The hub turns with a laser arm about its level shoulder axis. Distances run from the fixed stop plate's outer face. A 30 mm spindle passes through to 14 mm; two bearings, 47 mm outside, sit from 14 to 38 mm, with a 0.5 mm shim ring before them. At 38 mm the arm's rail bolts on with four M4 screws, 10 mm along and 31 mm across from the axis. A hardened 8 × 50 mm pin, 35 mm from the axis on the counterweight's side, reaches 5 mm into the stop plate's slot and 7 mm into the rail. A 43 N m pull against the stop loads it. The joint must resist 3.9 N m when the arm is let go. A sliding weight comes within 48 mm of the axis. 150 a year.

Three things share this short sleeve: bearings, friction and the end stop. It is turned from 6061, with the 47 mm seat and the rail's flange cut in one chucking so that the rail runs true, then black anodised.

The flange is 84 mm across, inside the 48 mm limit, and 8 mm thick for full M4 threads. The body is 60 mm. The 15 mm from the spindle to its outside just holds a pad, its disc springs and a plug. Four such holes in opposed pairs cancel their side load and give 4 × 180 N × 0.3 × 15 mm = 3.2 N m. That is short of 3.9, so the plugs must be turned in further, to about 217 N a pad, just past the 210 N at which these springs are listed.

The stop puts 43 / 0.035 = 1.23 kN on the pin. A milled lobe supports the pin to within 0.5 mm of the stop plate, so the lever is 3 mm and the pin bends at only 73 MPa. Without the lobe it would hang free from the flange, some 30 mm away.

The model, in CadQuery:

```python
"""Shoulder hub. The axis is z; the stop plate's outer face lies at z = 48, and the counterweight toward -x."""

import math
import cadquery as cq

BIG_BEARING = (25, 47, 12)  # 7005, in pairs back to back
BIG_FLANGE_END = 42
BIG_SHOULDER_D = 30
BIG_SEAT = 62
BIG_SEAT_END = BIG_SEAT + 2 * BIG_BEARING[2]
SHIM = 0.5
CHEEK_T = 6
STOP_R = 35
STOP_D = 8
HUB_D, HUB_FLANGE_D, HUB_FLANGE_T, HUB_START = 60, 84, 8, BIG_FLANGE_END + CHEEK_T + 0.5
DRAG_D = 9
DRAG_PAD = 3.2
DRAG_STACK = 3.8
DRAG_PLUG = (10, 8)
HUB_DRAGS = (60, 120, 240, 300)
HUB_DRAG_Z = 55
HUB_SCREWS = [(x, y) for x in (-10, 10) for y in (-31, 31)]
DOWEL_GRIP = 0.02


def drag_hole(height):
    """For a pad toward +x, with its springs and plug, in a wall that is so high."""
    sunk = height - DRAG_PAD - DRAG_STACK - DRAG_PLUG[1]
    outside = cq.Workplane("YZ", origin=(BIG_SHOULDER_D / 2 + height, 0, HUB_DRAG_Z))
    hole = outside.circle(DRAG_D / 2).extrude(-(height + 2))
    plug = outside.circle(DRAG_PLUG[0] / 2).extrude(-(sunk + DRAG_PLUG[1] + 1.7))  # M10 x 1
    return hole.union(plug)


def hub_blank():
    way, end = BIG_SHOULDER_D + 1, BIG_SEAT_END
    return (
        cq.Workplane("XY", origin=(0, 0, HUB_START))
        .circle(HUB_FLANGE_D / 2)
        .circle(way / 2)
        .extrude(end - HUB_START)
        .faces(">Z")
        .workplane()
        .hole(BIG_BEARING[1], end - BIG_SEAT + SHIM)
        .faces("<Z or >Z")
        .edges()
        .chamfer(0.5)
    )


def hub_outline(sketch):
    """Round, with a lobe that holds the stop pin right up to the stop plate (the cheek)."""
    lobe = HUB_FLANGE_D / 2 - STOP_R - 0.5
    slant = math.acos((HUB_D / 2 - lobe) / STOP_R)
    x, y = -math.cos(slant), math.sin(slant)
    return (
        sketch.moveTo(x * HUB_D / 2, y * HUB_D / 2)
        .threePointArc((HUB_D / 2, 0), (x * HUB_D / 2, -y * HUB_D / 2))
        .lineTo(x * lobe - STOP_R, -y * lobe)
        .threePointArc((-lobe - STOP_R, 0), (x * lobe - STOP_R, y * lobe))
        .close()
    )


end = BIG_SEAT_END
around = hub_outline(cq.Workplane("XY").circle(HUB_FLANGE_D)).extrude(end - HUB_FLANGE_T)
hub = hub_blank().cut(around)
hub = (
    hub.faces(">Z")
    .workplane(origin=(0, 0, end))
    .pushPoints(HUB_SCREWS)  # M4
    .hole(4, HUB_FLANGE_T)
    .pushPoints([(-STOP_R, 0)])  # the stop pin is pressed in, and clocks the rail
    .hole(STOP_D - DOWEL_GRIP, end)
)
drag = drag_hole((HUB_D - BIG_SHOULDER_D) / 2)
for angle in HUB_DRAGS:
    hub = hub.cut(drag.rotate((0, 0, 0), (0, 0, 1), angle))

result = hub
```
